This is the lid frame of a small table unit that holds an air pump. It closes the tub and carries the control panel and board.

Datum: table height, centre of the unit.

- Tub: 127 × 80 mm outside at its edge, z = 48, with 2.5 mm walls and corners of about 25 mm radius. Posts for 2.9 mm screws from below end at (±38, ±24), z = 34.
- Panel: 2 mm thick, 120.2 × 73.2 mm with corners of 21.1 mm radius, to lie flush.
- Board: 1.6 mm thick, top at z = 41.6, from x = -12 to 52 and 56 mm wide, with an 8 mm square notch in each long edge round (38, ±24), and 2.2 mm screws at (-8, ±17) and (48, ±9.5). It carries a display, 25 × 19 × 8 mm, at (7, 0), and 7 mm springs at (45, 0) and (45, ±19) that must touch the panel.
- Pump: in a 28.4 mm foam sleeve along x, axis at y = -17, z = 19.5, from x = -30.5 to -2.5. Hold it down lightly.
- Whole unit within 150 × 95 × 60 mm.
- 30,000 a year, visible, indoors.

One ABS moulding does all of this, sprayed silver because it is seen. Everything on its underside points straight down, so the mould needs no slide.

The outer ring is 130 × 83 mm and rises to z = 52. The deck lies at z = 50, so the 2 mm panel ends flush, with a 0.2 mm joint round it. A shallow groove rests on the tub's edge, and a 1.4 mm lip inside the wall centres the lid.

A solid ring would be too thick: over the tub's edge it would be 4.7 mm wide and 4 mm high, beside a deck of 2.5 mm. It would cool last and be likely to sink, where silver paint shows it. So the ring has a channel from below, 1.5 mm wide, from 1.7 to 3.2 mm inside its outer face and up to z = 49.5. That leaves about 2.5 mm at most, and the tub's 2.5 mm edge still bears on both sides of the channel.

Four long bosses reach down to the tub's posts at z = 34, and four short ones hold the board. The deck is 2.5 mm thick. Three holes of 8.2 mm let the springs through to the panel, and a 26.5 × 20.5 mm window clears the display.

Two ribs at x = -28 and -18, beyond the board's end, have round beds of 13.55 mm radius. The sleeve's radius is 14.2 mm, so they squeeze the foam by 0.65 mm and keep the pump down.

The part in CadQuery (millimetres):

```python
"""Rim."""

import cadquery as cq

DRAFT = 1
UNIT_LONG, UNIT_WIDE, UNIT_HIGH, UNIT_R = 130, 83, 52, 26
WALL = 2.5
TUB_INSET = 1.5
TUB_TOP = 48
RIM_WIDE, RIM_LOW, RIM_LIP, LIP_THICK = 4.7, 47.5, 44.6, 1.4
CHANNEL_AT, CHANNEL_WIDE, CHANNEL_TOP = 1.7, 1.5, 49.5  # keeps the ring about as thin as the deck, so that it doesn't sink
DECK = 50
KEYS = [(45, 19), (45, 0), (45, -19)]
TOWERS, TOWER_TOP = [(x, y) for x in (-38, 38) for y in (-24, 24)], 34
BOARD_X = (-12, 52)
BOARD_Z = 40
BOARD_THICK = 1.6
BOARD_SCREWS = [(-8, -17), (-8, 17), (48, -9.5), (48, 9.5)]
DISPLAY_AT, DISPLAY = (7, 0), (25, 19, 8)
SPRING_D = 7
PUMP = (-1, -17, 19.5)  # the motor's front face
MOTOR_D = 24.4
SLEEVE_THICK = 2
SLEEVE_SQUEEZE = 0.65
CRADLES = (-28, -18, -6)


def unit_face(inset, z):
    face = (
        cq.Sketch()
        .rect(UNIT_LONG - 2 * inset, UNIT_WIDE - 2 * inset)
        .vertices()
        .fillet(UNIT_R - inset)
        .reset()
    )
    return cq.Workplane("XY", origin=(0, 0, z)).placeSketch(face)


def cones(points, z, r0, r1, high):
    """Upright cones that stand at z, with radius r0 there and r1 at the top."""
    cone = cq.Solid.makeCone(r0, r1, high)
    return cq.Workplane("XY", origin=(0, 0, z)).pushPoints(points).eachpoint(lambda loc: cone.moved(loc))


def rib(x, y, long, wide, z0, z1):
    """A drafted rib that stands at z0 and ends at z1."""
    return cq.Workplane("XY", origin=(x, y, z0)).rect(long, wide).extrude(z1 - z0, taper=DRAFT / 2)


def pump_bed(x, y, wide, z0, z1):
    """A rib with a round bed for the pump's foam sleeve"""
    sleeve = (
        cq.Workplane("YZ", origin=(x, PUMP[1], PUMP[2]))
        .circle(MOTOR_D / 2 + SLEEVE_THICK - SLEEVE_SQUEEZE)
        .extrude(2, both=True)
    )
    return rib(x, y, 1.5, wide, z0, z1).cut(sleeve)


under = DECK - WALL
piece = (
    unit_face(0, RIM_LOW)
    .extrude(UNIT_HIGH - RIM_LOW, taper=DRAFT)
    .faces(">Z")
    .edges()
    .fillet(1.8)
    .cut(unit_face(RIM_WIDE, DECK).extrude(UNIT_HIGH - DECK))
    .cut(unit_face(TUB_INSET - 0.3, RIM_LOW).extrude(TUB_TOP - RIM_LOW, taper=DRAFT / 2))  # shallow groove, in which it rests on the tub's edge
    .cut(unit_face(CHANNEL_AT, TUB_TOP).extrude(CHANNEL_TOP - TUB_TOP, taper=DRAFT))  # the channel's outer side
    .union(unit_face(CHANNEL_AT + CHANNEL_WIDE, TUB_TOP).extrude(CHANNEL_TOP - TUB_TOP, taper=-DRAFT))  # the deck again, up to the channel's inner side
    .union(unit_face(TUB_INSET + WALL + 0.1, TUB_TOP).extrude(RIM_LIP - TUB_TOP, taper=DRAFT))
    .cut(unit_face(TUB_INSET + WALL + 0.1 + LIP_THICK, RIM_LIP).extrude(under - RIM_LIP, taper=DRAFT))
)

# bosses and saddle ribs under the deck
piece = (
    piece.union(cones(TOWERS, TOWER_TOP, 2.9, 3.05, under - TOWER_TOP))
    .cut(cones(TOWERS, TOWER_TOP, 1.2, 1.08, 12.5))
    .union(cones(BOARD_SCREWS, BOARD_Z + BOARD_THICK, 2.25, 2.35, under - BOARD_Z - BOARD_THICK))
    .cut(cones(BOARD_SCREWS, BOARD_Z + BOARD_THICK, 0.9, 0.84, 6.4))
)
for x in (x for x in CRADLES if x < BOARD_X[0]):
    piece = piece.union(pump_bed(x, PUMP[1], 16, under, 29))

keys = cq.Workplane("XY", origin=(0, 0, under)).pushPoints(KEYS).circle(SPRING_D / 2 + 0.6).extrude(WALL)
display = (
    cq.Workplane("XY", origin=(*DISPLAY_AT, under))
    .placeSketch(cq.Sketch().rect(DISPLAY[0] + 1.5, DISPLAY[1] + 1.5).vertices().fillet(1).reset())
    .extrude(WALL)
)

result = piece.cut(keys).cut(display)
```
